- The button passes a valve spindle's force to two thin metal diaphragms and presses them onto a seat.
- Datum: top of the diaphragms at the valve's axis, valve shut, z up.
- Diaphragms: 301 spring steel, 0.15 mm each, free over 23 mm, domed 0.8 mm toward the button when unloaded.
- Seat below them: plastic land from 7 to 10.3 mm diameter, which will be shaped to suit the button.
- Guide: a 15 mm bore round the button.
- Spindle: end face at z = 3, with a recess 8.2 mm wide and 2 deep. It turns 180° and lifts 0.75 mm; the diaphragms must not be rubbed round.
- Closing force 750 N. No grease near the diaphragms; -40 to 66 °C.
- 2,400 a year, two in each product.

The foils must bend gently and never be scuffed. Polyimide slides dry on steel and bears the load, so the button is turned from rod, with the crown cut while the stem sits in a collet.

The crown has a 50 mm radius. It turns over each foil's dome, which has a radius of about 83 mm the other way. That bends the foil in both directions at once, with 193,000 × 0.075 × (1/50 + 1/83) / (1 − 0.3) = 663 MPa, which calls for spring steel. The head is 14.8 across, which leaves 0.1 mm a side in the guide, and its edge is rounded 0.5 so that it cannot mark the dome.

An 8 mm stem reaches the floor of the spindle's recess, while the head stays 0.5 mm clear of the spindle's face. All the force goes through the stem at 750 / 50 = 15 MPa. Friction acts there on a small radius, so the spindle turns on the stem instead of dragging the button over the foils.

The part in CadQuery (millimetres):

```python
"""Button. The domes roll onto its crown; the spindle turns on its stem."""

import math
import cadquery as cq

BUTTON_CROWN = 50
BUTTON_HEAD = 2.5
BUTTON_STEM = 8
BUTTON_H = 5
FOOT_D = 15


def sag(radius, d):
    """How far a crown of that radius falls back at diameter d."""
    return radius - math.sqrt(radius ** 2 - d ** 2 / 4)


def crowned(d, radius, length):
    """A round whose end on z = 0 is crowned."""
    return (
        cq.Workplane("XZ")
        .moveTo(0, 0)
        .threePointArc((d / 4, sag(radius, d / 2)), (d / 2, sag(radius, d)))
        .lineTo(d / 2, length)
        .lineTo(0, length)
        .close()
        .revolve(360, (0, 0), (0, 1))
    )


head = FOOT_D - 0.2
button = (
    crowned(head, BUTTON_CROWN, BUTTON_HEAD)
    .edges(cq.selectors.NearestToPointSelector((0, 0, sag(BUTTON_CROWN, head))))
    .fillet(0.5)
)
stem = (
    cq.Workplane("XY", origin=(0, 0, BUTTON_HEAD))
    .circle(BUTTON_STEM / 2)
    .extrude(BUTTON_H - BUTTON_HEAD)
)

result = button.union(stem)
```
